Design the floor of a welded polypropylene cabinet. It forms a sump for 60 litres of hydrofluoric acid, hydrochloric acid or hydrogen peroxide, and must drain fully. Fittings take up 5 litres.

Places are from the cabinet's middle and outer front face, heights from the floor's underside.
- Walls: inner faces 515 mm left and right, 10 and 780 mm back.
- Front sill: 117 mm up.
- Two cross walls with straight, level lower edges stand on the floor, 260 to 270 and 368 to 380 mm back. Six scuppers in each of these edges, 100 mm wide, 5 mm high and 180 mm apart, let the liquid through.
- Drain pipe, 25 mm: 440 right, 597 back.
- Another 25 mm pipe passes through at 460 right, 235.5 back.
- Leak sensor, 12 mm across: 440 right, 450 back, its face 8 mm up. Even a small leak must wet it.

Steel rails underneath leave spans of up to 275 mm. It works at 5 to 40 °C. One per cabinet, 60 a year.

Nearly every drop should run past the leak sensor, and that shapes the top. It falls 1:51 from the front and 1:50 from the back to a valley 410 mm back, 7.5 mm deep. The fall runs only front to back, so the cross walls can keep straight lower edges.

A 28 mm wide gutter follows the valley to the right, then turns back to the drain. It falls all the way, about 1 in 100, and its bed passes 1.3 mm under the sensor. It starts behind the second cross wall and so runs under neither.

Any level spot would keep a shallow puddle of acid, so the falls reach the walls. The gutter starts 515 mm left; from 496 it would leave 5 mm of the valley level. A short third leg runs from 515 mm right to the bend, its bed falling from 1 to 8 mm below the valley; without it, 61 mm would stay level. The round outer ends lie beyond the sheet, and no level spot is left at the side walls. The front fall starts at the wall, at 1:51; at 1:50 it would leave a level strip of 11 mm there.

Valley and gutter together go 19.5 mm deep. A 25 mm sheet leaves about 5.5 mm under them at the drain. It also leaves 92 mm up to the sill: 1030 x 770 x 92 mm is 73 litres, enough after the fittings.

The sheet is PP, which resists these acids and welds to the walls. A router cuts the falls, the gutter and both 25 mm pipe holes.

The model, in CadQuery:

```python
"""Floor. z = 0 is the top of the sheet, 25 above its underside."""

import math

import cadquery as cq

WIDTH = 1050
DEPTH = 790
SHEET = 10  # PP panels and doors
BOARD = 12  # PP plates that carry couplers and valves
INNER_W, INNER_D = WIDTH - 2 * SHEET, DEPTH - 2 * SHEET
FLOOR_T, FLOOR_DROP, FALL = 25, 7.5, 0.02  # the floor falls from front and back to a gutter; FALL is the back's, the front's is set by its wall
BULKHEAD_Y = 260
PLATE_Y = BULKHEAD_Y - BOARD
DRAIN_AT = (440, 597)
DRAIN_D = 25
GUTTER_W, GUTTER_DEPTHS = 28, [(1, 10), (10.5, 12), (1, 8)]  # legs fall from both side walls to the bend, and from there past the leak sensor to the drain
DOWNPIPE_AT = (460, PLATE_Y - DRAIN_D / 2)
PIPE_Y = 410


def falling_pocket(start, end):
    """A slot whose floor falls from one point to another."""
    dx, dy = end[0] - start[0], end[1] - start[1]
    length = math.hypot(dx, dy)
    over = GUTTER_W * (start[2] - end[2]) / length
    side = (
        cq.Workplane("XZ")
        .polyline([
            (-GUTTER_W, 0),
            (length + GUTTER_W, 0),
            (length + GUTTER_W, end[2] - over),
            (-GUTTER_W, start[2] + over),
        ])
        .close()
        .extrude(GUTTER_W, both=True)
    )
    return (
        cq.Workplane("XY")
        .center(length / 2, 0)
        .slot2D(length + GUTTER_W, GUTTER_W)
        .extrude(-FLOOR_T)
        .intersect(side)
        .rotate((0, 0, 0), (0, 0, 1), math.degrees(math.atan2(dy, dx)))
        .translate((start[0], start[1], 0))
    )


def gutter_legs():
    """The two ends of each leg's bed."""
    left, bend, right = [(x, PIPE_Y) for x in (-INNER_W / 2, DRAIN_AT[0], INNER_W / 2)]
    legs = [(left, bend), (bend, DRAIN_AT), (right, bend)]
    return [[(*at, -FLOOR_DROP - depth) for at, depth in zip(leg, depths)] for leg, depths in zip(legs, GUTTER_DEPTHS)]


panel = (
    cq.Workplane("XY")
    .center(0, DEPTH / 2)
    .rect(INNER_W, INNER_D)
    .extrude(-FLOOR_T)
)

half, run = GUTTER_W / 2, FLOOR_DROP / FALL
valley = (
    cq.Workplane("YZ")
    .polyline([
        (SHEET, 0),  # at the front wall, so that no level strip is left
        (PIPE_Y - half, -FLOOR_DROP),
        (PIPE_Y + half, -FLOOR_DROP),
        (PIPE_Y + half + run, 0),
    ])
    .close()
    .extrude(WIDTH / 2, both=True)
)
panel = panel.cut(valley)

for start, end in gutter_legs():
    panel = panel.cut(falling_pocket(start, end))

drains = (
    cq.Workplane("XY")
    .pushPoints([DRAIN_AT, DOWNPIPE_AT])
    .circle(DRAIN_D / 2)
    .extrude(-FLOOR_T)
)
panel = panel.cut(drains)

result = panel
```
